- Carries a lamp and small things, 100 N in all, above the rear of a writing desk.
- Fits between two sides 956 mm apart. Each has two 8 mm holes for 30 mm dowels, which enter it 15 mm. The holes lie 35 and 125 mm in front of the sides' rear edge, all at one height, which is the datum.
- A 6 mm back panel, flush with the sides' rear edge, ends 1.5 mm above the datum. It is to be hidden from above and held by the shelf.
- An 8 mm strip will cover the front edge.
- An opened lid stands 156 mm in front of the sides' rear edge at this height and must not touch.
- Height available: 40 mm below the datum, 19 mm above.
- Matches teak furniture; dry winters, damp summers.
- 300 a year.

Teak-veneered plywood, 18 mm thick, stays flat through the seasons and puts the dowels in the middle of its ends. The panel is sawn to 956 × 144 mm. With the 8 mm front strip it reaches 152 mm, which leaves 4 mm to the open lid.

Under 100 N spread along it, the bare panel sags 5 × 100 × 956³ / (384 × 6,000 × 70,000) = 2.7 mm. The back panel, glued in behind, stiffens it further.

A rebate along the lower rear edge, 6 mm wide and 11 high, takes the back. It leaves 7 mm of shelf above to hide the panel's top edge, with 0.5 mm to spare. The dowel holes are bored in a jig, 16 mm deep, so that each 15 mm of dowel has 1 mm for glue.

CAD program (FreeCAD, mm):

```python
"""Shelf. z = 0 is its underside, 9 mm below the datum; y = 0 is the panel's front edge, without the strip."""

import FreeCAD as App
import Part
from FreeCAD import Vector

WIDTH = 1000
DEPTH = 600
SIDE_T = 22
BOARD = 18
PLY = 6
INNER = WIDTH / 2 - SIDE_T
REBATE = 11  # the back lies in rebates of sides and shelf
LIPPING_T = 8
SHELF_Y = 448
SHELF_W = DEPTH - SHELF_Y - LIPPING_T
DOWEL_D, DOWEL_L, GLUE_ROOM = 8, 30, 1
DEEP = 15  # a dowel's depth in a thick piece
SHELF_PEG_YS = (475, 565)

part = Part.makeBox(2 * INNER, SHELF_W, BOARD, Vector(-INNER, 0, 0))
# rebate for the back
rebate = Part.makeBox(2 * INNER, PLY, REBATE, Vector(-INNER, SHELF_W - PLY, 0))
part = part.cut(rebate)

# dowel holes in both ends
pegs = [(y - (DEPTH - SHELF_W), BOARD / 2) for y in SHELF_PEG_YS]
peg_depth = DOWEL_L - DEEP + GLUE_ROOM
for s in (-1, 1):
    for y, z in pegs:
        hole = Part.makeCylinder(DOWEL_D / 2, peg_depth, Vector(s * INNER, y, z), Vector(-s, 0, 0))
        part = part.cut(hole)

result = part
Part.show(result)
```
